A trailing caster carries the nose of a robot vacuum over hard floors and rugs. Its roller is needed 50,000 times a year.

- It turns on a fixed steel pin, 2 mm across, whose axis is 9 mm above the floor.
- The fork's cheeks stand at least 11.5 mm apart. Its roof is 11 mm above the pin, and its front wall 10 mm ahead.
- Load: 3 to 5 N, at up to 0.25 m/s.
- The fork swivels with 6 mm of trail, so the roller must turn on the spot without much scrub or noise.
- It must not mark floors, and runs dry among dust and hair.

The roller runs dry on steel under a small load, which suits moulded PA6: 5 N on a 2 x 11 mm bore is only 0.23 MPa. The pin's height fixes the radius at 9 mm.

The bore is 2.2 mm, loose enough to keep turning with some dust in it. The hub is 11 mm long and takes the side thrust near the pin, where it has least leverage. The rim is 10.4 mm wide and stays clear of the cheeks.

The tread is crowned: it falls by 1 mm from the middle to each edge. It touches a hard floor on a narrow band, so it scrubs less as the fork swivels.

A web 2.4 mm thick joins hub and rim. This avoids a solid disc, which would sink and go out of round as it cools. The section is the same on both sides, so the mould parts at the crown.

CAD program (build123d, mm):

```python
"""Roller. Its axis stands along z here, with the origin at its middle; in the fork it lies level, 9 mm above the floor."""

from build123d import *

PIN_FREE = 2.2
ROLLER_R = 9
ROLLER_WIDE = 11
SIDES = (1, -1)

half = ROLLER_WIDE / 2
with BuildPart() as roller:
    with BuildSketch(Plane.XZ):
        with BuildLine():
            for s in SIDES:
                TangentArc((ROLLER_R, 0), (ROLLER_R - 1, s * (half - 0.3)), tangent=(-0.03, s))
                Polyline((ROLLER_R - 1, s * (half - 0.3)), (6.6, s * (half - 0.3)), (6.4, s * 1.2), (3.1, s * 1.2), (2.9, s * half), (PIN_FREE / 2, s * half), (PIN_FREE / 2, 0))
        make_face()
    revolve(axis=Axis.Z)

result = roller.part
```
